Two small cameras on a quadcopter tilt together inside a yoke, and this shell holds them. From the centre, with y along the tilt axis and x forward (mm), the yoke leaves a spherical room of 30.8 radius between flat cheeks at y = ±20.6. At the −y cheek a fixed 3 mm pin carries a bearing of 10 outside diameter, 4 wide, from y = −19 to −15. A second 3 mm pin, 12 above the axis, reaches in to y = −17.6 and has to stop the tilt at 90° down and 25° up. At +y a round motor cup with a 38 mm flange, 2 thick, closes the shell and drives it; the cup's body, 32 mm across, reaches in to y = 8.2. The cameras have 16 mm barrels, 25 apart one above the other, with their front rims near x = 21. Motor torque is 0.03 N m; 20 shells a year.

The yoke's room asks for a ball: a sphere of 30 mm radius, cut flat at ±20 mm, turns with 0.8 mm to spare round it and 0.6 mm at the cheeks.

It is laser-sintered in PA12 with a 2 mm wall, because 20 a year won't pay for a mould, and the hollow, 56 mm across behind a 38.3 mm mouth, would lock a plain core in. The +y side is open, 38.3 mm across, for the motor cup. Through it the bearing's seat is bored to 10.03 mm, since a printed bore isn't accurate enough; a 1 mm lip outside keeps the bearing in.

Round that seat the side is 5 mm thick. A curved groove, 3.6 mm wide and 3 mm deep, runs there at 12 mm radius, and its ends meet the fixed pin at both tilt limits. No separate stop is needed.

Two 16.3 mm bores hold the barrels for bonding and flare out in front of the lenses, to keep the view clear.

The part in CadQuery (millimetres):

```python
"""Camera shell."""

from math import cos, degrees, radians, sin
import cadquery as cq

SKIN = 2
GLUE = 0.15
EYE_R = 30
EYE_HALF = 20
TILT_LIMITS = (-90, 25)
TILT_PIN_R = 12
CAMERA_D, CAMERA_OFFSET, CAMERA_FACE = 16, 12.5, 21
PIVOT_Y = -EYE_HALF + 1
PIVOT_SEAT_D, PIVOT_W = 10.03, 4  # for a 623 bearing, bonded
EYE_MOUTH = 19


def polar(r, angle):
    """A point at a radius and an angle in degrees."""
    return (r * cos(radians(angle)), r * sin(radians(angle)))


barrels = (
    cq.Workplane("YZ", origin=(17, 0, 0))
    .pushPoints([(0, -CAMERA_OFFSET), (0, CAMERA_OFFSET)])
    .circle(CAMERA_D / 2 + 4)
    .extrude(EYE_R)
    .intersect(cq.Workplane("XZ").sphere(EYE_R - 1))
)
room = (
    cq.Workplane("XZ")
    .sphere(EYE_R - SKIN)
    .intersect(cq.Workplane("XY").box(3 * EYE_R, 2 * (EYE_HALF - SKIN), 3 * EYE_R))
)
shell = (
    cq.Workplane("XZ")
    .sphere(EYE_R)
    .intersect(cq.Workplane("XY").box(3 * EYE_R, 2 * EYE_HALF, 3 * EYE_R))
    .cut(room)
    .union(barrels)
)

camera = (
    cq.Workplane("XY")
    .polyline([
        (10, 0),
        (10, CAMERA_D / 2 + GLUE),
        (CAMERA_FACE, CAMERA_D / 2 + GLUE),
        (CAMERA_FACE + 10, CAMERA_D / 2 + 2.5),
        (CAMERA_FACE + 10, 0),
    ])
    .close()
    .revolve(360, (0, 0, 0), (1, 0, 0))
)
for z in (-CAMERA_OFFSET, CAMERA_OFFSET):
    shell = shell.cut(camera.translate((0, 0, z)))

side = cq.Workplane("XZ", origin=(0, -EYE_HALF, 0))
# seat of the 623 bearing, and floor of the stop's groove
shell = shell.union(side.circle(TILT_PIN_R + 3.5).extrude(-5))
shell = shell.cut(side.circle(4.2).extrude(-5))
shell = shell.cut(
    cq.Workplane("XZ", origin=(0, PIVOT_Y, 0)).circle(PIVOT_SEAT_D / 2).extrude(-PIVOT_W)
)

play = 0.3
short = degrees(play / TILT_PIN_R)
start = 90 - TILT_LIMITS[1] + short
end = 90 - TILT_LIMITS[0] - short
middle = (start + end) / 2
inner = TILT_PIN_R - (3 + 2 * play) / 2
outer = TILT_PIN_R + (3 + 2 * play) / 2
groove = (
    side.moveTo(*polar(outer, start))
    .threePointArc(polar(outer, middle), polar(outer, end))
    .tangentArcPoint(polar(inner, end), relative=False)
    .threePointArc(polar(inner, middle), polar(inner, start))
    .tangentArcPoint(polar(outer, start), relative=False)
    .close()
    .extrude(-3)
)
shell = shell.cut(groove)

mouth = cq.Workplane("XZ", origin=(0, EYE_HALF, 0)).circle(EYE_MOUTH + GLUE).extrude(3)
shell = shell.cut(mouth)

result = shell
```
